A small round circuit board lies in the hollow hub of a prosthetic elbow and filters the wearer's muscle signals. A cap must shut it in and carry the sockets for two electrode leads. Heights are from the hub's end face, positive outward.

- Hub: a step 37.2 mm across and 1.2 mm deep surrounds a 36 mm hollow.
- Board: its outer face lies at -6.1 mm. The sockets' pigtails must loop between board and cap.
- A clamp ring with a 32 mm bore, from +0.8 to +5.8 mm, is fitted after the cap and must pass over it.
- Two panel sockets, 7 mm in diameter with 9 mm flanges outside, at x = -7, y = ±6 mm from the centre.
- Sweat may reach it. Leads are plugged in by hand; no other load.
- 120 a year.

The clamp ring decides the shape. What stands above the hub must pass a 32 mm bore, so the cap's body is 31.4 mm across. Its foot is a flange of 37 × 1.2 mm that lies flush in the hub's step, where silicone bonds and seals it. Once the ring is on, the flange can't pass its bore, so the cap stays captive even if the bond lets go.

The inside rises 4.8 mm above the hub's face, which leaves 10.9 mm over the board for the pigtails. The skirt is 1.4 mm thick. The floor is 2 mm, since it takes the push of the plugs. Two 7.4 mm holes give the sockets 0.2 mm of glue all round, with 4.6 mm of floor between them.

Nylon powder printing in PA12, dyed black, makes the cup and flange in one piece without tooling.

The model, in CadQuery:

```python
"""Board cap. Shuts the input board in, and carries the electrodes' sockets.
z = 0 is the floor's inner face, 4.8 mm outside the hub's end face, and +z points into the hub."""

import cadquery as cq

BOND_PLAY = 0.4                             # on a diameter that is bonded into a printed piece

CLAMP_BORE = 32
CAP_D, CAP_T, CAP_WALL, CAP_RISE, CAP_FLANGE = CLAMP_BORE - 0.6, 2, 1.4, 4.8, (37, 1.2)      # the clamp ring passes over the cap, whose flange lies in a step of the hub
CAP_PORTS = ((-7, -6), (-7, 6))
PORT_D = 7

inside, foot = CAP_D - 2 * CAP_WALL, CAP_RISE + CAP_FLANGE[1]
cap = (
    cq.Workplane("XY", origin=(0, 0, -CAP_T))
    .circle(CAP_D / 2)
    .extrude(CAP_T + CAP_RISE)
    .faces("<Z").edges().chamfer(1)
    .faces(">Z").workplane()
    .circle(CAP_FLANGE[0] / 2)
    .extrude(CAP_FLANGE[1])
    .faces(">Z").workplane()
    .circle(inside / 2)
    .cutBlind(-foot)
    .faces(">Z").workplane(origin=(0, 0, foot))
    .pushPoints(CAP_PORTS)
    .hole(PORT_D + BOND_PLAY)
)

result = cap
```
